A gear case in a robot's elbow is open at the front. This part closes it and carries the reducer on which the whole forearm turns.

Datum: reducer axis on the case's front face; u toward the motor, v up.

- Case: M10 threads at (180, ±82), (258, ±62), (−109, 0), and at radius 109, at ±60, ±90, ±120 and ±150°. Two 10 mm pins at (118, ±90) stand 12 proud.
- The case wall follows a 124 mm radius about the axis and 36 mm radii about (246, ±56).
- Reducer: body 180 mm, flange 232 mm across, its joint face 22 mm in front of the case. Twelve M10 screws on a 208 mm circle, the first at 15°.
- Tilting moment 3,480 N m, torque 1,950 N m at the peak.
- Oil inside, to be filled and drained from the front at (150, ±36).
- Zero mark: the neck that turns in front of the reducer has a 6 mm notch in its rim, which stands at 75° from u toward v when the forearm is at zero.
- Yearly need: 800.

The case screws and the reducer compete for the same ring of metal. The case screws at radius 109 lie under the reducer's flange, which reaches 116. Their heads are therefore sunk: 11 mm of plate stays beneath them, and a 10 mm head ends 1 mm below the front. They fall between the reducer's own screws.

The worst reducer screw sees 4 × 3,480 / (12 × 0.208) = 5.6 kN. Ductile iron gives its thread a firm hold over 13 mm. These holes and the pin holes stay blind, so they cannot leak.

The plate is sand cast flat to the outline of the case, with the large opening already in it. Both faces are milled, and the 180 mm seat is finished through the full thickness to centre the reducer.

Two M12×1.5 threads take the oil plugs. A 6 mm notch in the rim marks the zero of the forearm's turn.

CAD program (CadQuery, mm):

```python
"""Gear case plate. The brief's datum lies at (165, 0, 200), with u along +y, v along +z and the front toward +x."""

import math
import cadquery as cq

ELBOW_OFFSET = 200
STOCK = 3  # left on a cast face that is machined
LEAD_IN = 0.8
PITCH = {10: 1.5}
FINE_PITCH = {12: 1.5}
CLEAR = {10: 11}
SINK = {10: 18}
WHOLE_FACE = 1100  # a facing cut that takes in all of a joint face
NOTCH = 6
NOTCH_DEEP = 3
DOWEL = 10
DOWEL_SUNK = 12


def polar(radius, degrees):
    return radius * math.cos(math.radians(degrees)), radius * math.sin(math.radians(degrees))


def circle_of(number, diameter, start=0.0):
    return [polar(diameter / 2, start + 360 * k / number) for k in range(number)]


def both_sides(*points):
    """The points, and back again on the other side of the x axis."""
    return [*points, *((x, -y) for x, y in reversed(points) if y)]


def cutter(d, depth, drill, drill_depth):
    """The room that one hole or seat takes."""
    r, pilot = d / 2, drill / 2
    point = 0.6 * pilot  # 118 degree drills
    profile = [
        (0, -drill_depth - point),
        (pilot, -drill_depth),
        (pilot, -depth),
        (r, -depth),
        (r, 1),
        (0, 1),
    ]
    return cq.Workplane("XZ").polyline(profile).close().revolve(360, (0, 0, 0), (0, 1, 0)).val()


REDUCER_4_BODY = 180
CASE_SCREW = 10
CASE_SPOTS = circle_of(12, 208, 15)

PLATE_BACK, PLATE_FRONT = 165, 187
IDLER_4_Y = 2 * (86 + 50) / 2
MOTOR_4_Y = IDLER_4_Y + 2 * (50 + 20) / 2
PLUG = 12
PLUG_TAPPED = 15

BARREL_R = 124
PLATE_THROUGH = both_sides((180, 82))  # the case's holes are drilled right through here, and are blind at the others
PLATE_BLIND = both_sides((258, 62), *(polar(109, a) for a in (60, 90, 120, 150)), (-109, 0))
PLATE_SCREWS = PLATE_THROUGH + PLATE_BLIND
PLATE_DOWELS = both_sides((118, 90))
GEAR_CASE_PLUGS = both_sides((150, 36))


def gear_case_outline(workplane):
    """The band round the barrel and the two corners by the motor."""
    x, y, r = MOTOR_4_Y + 40, 56, 36
    tangent = math.degrees(math.atan2(y, x) + math.acos((BARREL_R - r) / math.hypot(x, y)))
    barrel_x, barrel_y = polar(BARREL_R, tangent)
    end_x, end_y = polar(r, tangent)
    mid_x, mid_y = polar(r, tangent / 2)
    return (
        workplane.moveTo(barrel_x, barrel_y)
        .threePointArc((-BARREL_R, 0), (barrel_x, -barrel_y))
        .lineTo(x + end_x, -y - end_y)
        .threePointArc((x + mid_x, -y - mid_y), (x + r, -y))
        .lineTo(x + r, y)
        .threePointArc((x + mid_x, y + mid_y), (x + end_x, y + end_y))
        .close()
    )


PLATE_THICK, PLATE_GRIP = PLATE_FRONT - PLATE_BACK, 11
ZERO_4_ANGLE = 75

front = cq.Workplane("YZ", origin=(PLATE_FRONT, 0, ELBOW_OFFSET))
back = cq.Workplane(cq.Plane(origin=(PLATE_BACK, 0, ELBOW_OFFSET), xDir=(0, 1, 0), normal=(-1, 0, 0)))

# The cast plate, faced on both sides
casting = gear_case_outline(cq.Workplane("YZ", origin=(PLATE_BACK - STOCK, 0, ELBOW_OFFSET))).extrude(
    PLATE_THICK + 2 * STOCK, taper=4
)
faced = (
    cq.Workplane("YZ", origin=(PLATE_BACK, 0, ELBOW_OFFSET))
    .rect(WHOLE_FACE, WHOLE_FACE)
    .extrude(PLATE_THICK)
)
plate = casting.intersect(faced)

# Reducer seat with its lead-in
plate = (
    plate.copyWorkplane(front)
    .pushPoints([(0, 0)])
    .cskHole(REDUCER_4_BODY, REDUCER_4_BODY + 2 * LEAD_IN, 90)
)

# Plate screws and plugs
plate = (
    plate.copyWorkplane(front)
    .pushPoints(PLATE_SCREWS)
    .cboreHole(CLEAR[10] + 1, SINK[10], PLATE_THICK - PLATE_GRIP)
)
plate = (
    plate.copyWorkplane(front)
    .pushPoints(GEAR_CASE_PLUGS)
    .cboreHole(PLUG - FINE_PITCH[PLUG], PLUG, PLUG_TAPPED)
)

# Tapped holes for the reducer's case screws
case_thread = cutter(CASE_SCREW, 15, CASE_SCREW - PITCH[CASE_SCREW], 15 + 2 * PITCH[CASE_SCREW])
plate = (
    plate.copyWorkplane(front)
    .pushPoints(CASE_SPOTS)
    .cutEach(lambda loc: case_thread.moved(loc), True)
)

# Reamed dowel holes in the back
dowel_hole = cutter(DOWEL, DOWEL_SUNK + 1, DOWEL - 0.2, DOWEL_SUNK + 2)
plate = (
    plate.copyWorkplane(back)
    .pushPoints(PLATE_DOWELS)
    .cutEach(lambda loc: dowel_hole.moved(loc), True)
)

# Zero notch across the rim
notch = (
    cq.Workplane("YZ", origin=(PLATE_FRONT - 12, 0, ELBOW_OFFSET))
    .pushPoints([polar(BARREL_R - 2 - NOTCH_DEEP + NOTCH, ZERO_4_ANGLE)])
    .slot2D(2 * NOTCH, NOTCH, ZERO_4_ANGLE)
    .extrude(12)
)
plate = plate.cut(notch)

result = plate
```
